Researchers open a humanoid robot's chest many times a day to rewire a small circuit, and don't want to undo screws. This piece closes that opening.

- Opening: 82 mm wide and 129 high, in a flat wall 5 mm thick; the closed chest should look flush.
- Behind its top and bottom edges, ledges 24 mm wide lie against the wall's inner face.
- Each ledge holds a 6 × 3 mm magnet, flush, on the centre line and 52.5 mm from the opening's middle.
- The bottom edge has a notch in its middle, 7.6 mm wide and 2 deep.
- It must go in only one way up, and there must be a hold for drawing it out.
- Load: its own weight and the robot's gestures. Two a year.

A plain plate does this job. It is 5 mm thick, so it lies flush on the ledges, and measures 80.4 × 127.4 mm, which leaves 0.8 mm all round for printed edges and easy fitting.

Two pockets in the inner face, 6.2 mm across and 3 deep, take magnets opposite those in the ledges. They leave 2 mm of plastic in front, so nothing shows. A nib 6 mm wide and 2 high enters the notch at the bottom. Upside down, plate and nib measure 129.4 mm against the opening's 129, and 0.4 mm is too little to keep a printed hatch out for certain. So the magnets must do it: the upper pair is glued in with its poles the other way round from the lower pair. The designer of the chest wall is asked to have the two ledge magnets show opposite poles to the hatch. Upside down, the hatch is then pushed off at both ends. Near the top edge a 3.5 mm hole takes a pin or a hex key. The ledge closes it behind, so the key is tilted to draw the plate out.

It is printed in ABS on its outer face. The pockets then open upward and no support is needed. A 0.6 mm chamfer breaks the outer edges.

The part in CadQuery (millimetres):

```python
"""Chest hatch."""

import cadquery as cq

MAGNET_D, MAGNET_H = 6, 3
TORSO_WALL = 5
HATCH_W, HATCH_Z, HATCH_GAP = 82, (82, 211), 0.8
HATCH_PULL = (3.5, 5)
HATCH_NIB = (6, 2)


def both(half):
    return -half, half


HATCH_H = HATCH_Z[1] - HATCH_Z[0]
HATCH_MAGNETS = [(0, y) for y in both(HATCH_H / 2 - 12)]  # glued in with opposite poles toward the ledges

edge = HATCH_H / 2 - HATCH_GAP
nib = cq.Workplane("XY").center(0, -edge).rect(HATCH_NIB[0], 2 * HATCH_NIB[1]).extrude(-TORSO_WALL)
hatch = (
    cq.Workplane("XY")
    .rect(HATCH_W - 2 * HATCH_GAP, 2 * edge)
    .extrude(-TORSO_WALL)
    .edges("|Z")
    .fillet(1)
    .union(nib)
    .pushPoints([(0, edge - HATCH_PULL[1])])
    .hole(HATCH_PULL[0])
    .faces(">Z")
    .edges()
    .chamfer(0.6)
    .faces("<Z")
    .workplane(origin=(0, 0, -TORSO_WALL))
    .pushPoints(HATCH_MAGNETS)
    .hole(MAGNET_D + 0.2, MAGNET_H)
)

result = hatch
```
